A radio housing hangs 12.5 mm below a drone's frame plate on four M3 screws, which come down from above at the corners of a 54 x 152 mm rectangle. This part keeps the distance at each screw. The housing's lid is 1.52 mm thick and has a 5.4 mm hole there, over a threaded boss. The housing is lifted into place from below with the four parts already standing on it, and no finger reaches them after that. Since the aircraft lands on this housing, a hard landing can put 140 N through a single one. They are used outdoors, at 800 a year.

The part must stand by itself in the right place while the housing is lifted, so a plain tube won't do: it could slide off its hole. A pilot at the foot, 5.1 mm across, drops into the lid's 5.4 mm hole. It is 1.2 mm long, shorter than the lid is thick, so the shoulder above it always sits on the lid and sets the 12.5 mm.

With an outside diameter of 7.5 mm, the shoulder bears on a ring of 21 mm² round the hole. The 140 N of a hard landing gives 6.6 MPa there, little for aluminium. A 3.4 mm bore passes the M3 screw and leaves the pilot a wall of 0.85 mm.

All its faces are round about one axis, so it is turned from 6061-T6 bar and then anodised. Small 0.3 mm chamfers on the pilot and the upper rim help it into the hole and take off the sharp edge.

CAD program (build123d, mm):

```python
"""Module spacer. Its pilot stands in a hole of the module's lid."""

from build123d import *

M3_CLEAR = 3.4
SPACER_D = 7.5
SPACER_H = 12.5
PILOT_D = 5.1
PILOT_H = 1.2
LEAD_IN = 0.3


def outline(corners, plane=Plane.XY):
    """A closed outline through corners (x, y) or (x, y, radius)."""
    radii = [c[2] if len(c) > 2 else 0 for c in corners]
    with BuildSketch(plane) as sketch:
        with BuildLine():
            if any(radii):
                FilletPolyline(*[c[:2] for c in corners], radius=radii, close=True)
            else:
                Polyline(*corners, close=True)
        make_face()
    return sketch.sketch


def section(profile):
    """Half the section of a round piece, from (radius, z)."""
    return outline(profile, Plane.XZ)


r, bore, pilot, c, h = SPACER_D / 2, M3_CLEAR / 2, PILOT_D / 2, LEAD_IN, SPACER_H
with BuildPart() as spacer:
    revolve(section([(bore, -PILOT_H), (pilot - c, -PILOT_H), (pilot, c - PILOT_H), (pilot, 0), (r, 0), (r, h - c), (r - c, h), (bore, h)]), Axis.Z)

result = spacer.part
```
